- Stops a hand that reaches up behind the lintel of an automatic sliding door from getting at rollers and belt. The gap left in front of the track may not exceed 8 mm.
- Datum: the upper rear edge of the lintel, which is 304 stainless and 800 mm long between the jambs. "Back" is toward the track.
- The track's shelf has its front edge 13 mm back, 25 to 29 mm up.
- Leaf hangers travel between lintel and track, with their front face 7.5 mm back. Their screw heads come to 4.2 mm back, up to 16.3 mm above the datum.
- Belt arms on the hangers come to 3.5 mm back, from 32 mm up.
- With the leaves shut, the hangers' screws must be reached by a key from the front, over the lintel. They stand in threes, in groups 50 mm long centred 100 and 320 mm to each side of the middle. The outer two are 8 mm up, and up to 3 mm higher or lower as the leaf is set; the one between them is 9.7 mm up. All take a 4 mm hexagon key.
- A brush on the lintel's rear begins 25 mm down.
- Load: a hand's touch.
- 400 a year.

The guard has to close a gap through which hangers pass all day, so its profile follows what moves behind it. It is a strip of 1.2 mm 304, laser cut, folded once and welded to the stainless lintel.

It laps the lintel's rear by 25 mm, down to the brush. Above the lintel it stays upright for 20 mm, because the screw heads pass there, 3 mm behind it. Only above them does it lean back, by 4 mm over the last 9 mm of height. Its tip then stands just under 8 mm from the track and 2.4 mm from the hangers. An upright strip would leave almost 12 mm. The top ends at 29 mm, 3 mm under the belt arms.

Four slots, 62 × 12 mm, lie in front of the hangers of the shut leaves. From the doorway they lead forward over the lintel, away from rollers and belt. A key goes through them, so the leaves can be set without taking off a welded guard. The ends of that setting give the slots their width: with the screws 3 mm up or down, a key 4.6 mm across its corners needs 10.6 mm. It would foul the edge of a 10 mm slot by 0.3 mm; at 12 mm it has 0.7 mm to spare.

At 798 mm long it leaves 1 mm at each jamb.

The part in OpenSCAD (millimetres):

```openscad
// Belt guard. Rises from the back of the lintel to within 8 of the track: the hangers pass, a finger doesn't.

$fn = 96;

LEG_H = 90;
DOORWAY_W = 800;
DOORWAY_H = 1950;
TUBE = 50;
SKIN = 1.2;
BASE_Z = LEG_H + TUBE;
CEILING_Z = BASE_Z + DOORWAY_H;
LINTEL_H = 35;
// from the lintel's upper rear edge
BELT_GUARD_LAP = 25;
BELT_GUARD_KNEE = 20;
BELT_GUARD_H = 29;
BELT_GUARD_LEAN = 4;
KEY_SLOT = 12;  // through the belt guard, before the setting screws of the shut leaves; the key needs 10.6 over their setting
LEAF_W = 415;
EDGE_SEAL = 2.5;
LEAF_X = EDGE_SEAL + LEAF_W / 2;
LUG_PITCH = 50;
LUG_SCREW_Z = 2133;
HANGER_PITCH = 220;
BOTH = [1, -1];

BELT_GUARD_Z = CEILING_Z + LINTEL_H;

// Points of an arc about c, from angle a to angle b.
function arc(c, r, a, b, steps = 12) =
    [for (i = [0 : steps]) let (w = a + (b - a) * i / steps) c + r * [cos(w), sin(w)]];

// The section of the folded sheet, with an inside radius of SKIN at the knee.
module section() {
    bend = atan2(BELT_GUARD_LEAN, BELT_GUARD_H - BELT_GUARD_KNEE);
    outer = 2 * SKIN;
    centre = [outer, BELT_GUARD_KNEE - outer * tan(bend / 2)];
    tip = [BELT_GUARD_LEAN, BELT_GUARD_H];
    polygon(concat(
        [tip],
        arc(centre, outer, 180 - bend, 180),
        [[0, -BELT_GUARD_LAP], [SKIN, -BELT_GUARD_LAP]],
        arc(centre, SKIN, 180, 180 - bend),
        [tip + SKIN * [cos(bend), -sin(bend)]]
    ));
}

module slot(pitch, width) {
    hull()
        for (s = BOTH)
            translate([s * pitch / 2, 0])
                circle(d = width);
}

difference() {
    rotate([90, 0, 90])
        linear_extrude(DOORWAY_W - 2, center = true)
            section();
    for (s = BOTH, k = BOTH)
        translate([s * LEAF_X + k * HANGER_PITCH / 2, 0, LUG_SCREW_Z - BELT_GUARD_Z])
            rotate([90, 0, 0])
                linear_extrude(4 * SKIN, center = true)
                    slot(LUG_PITCH, KEY_SLOT);
}
```
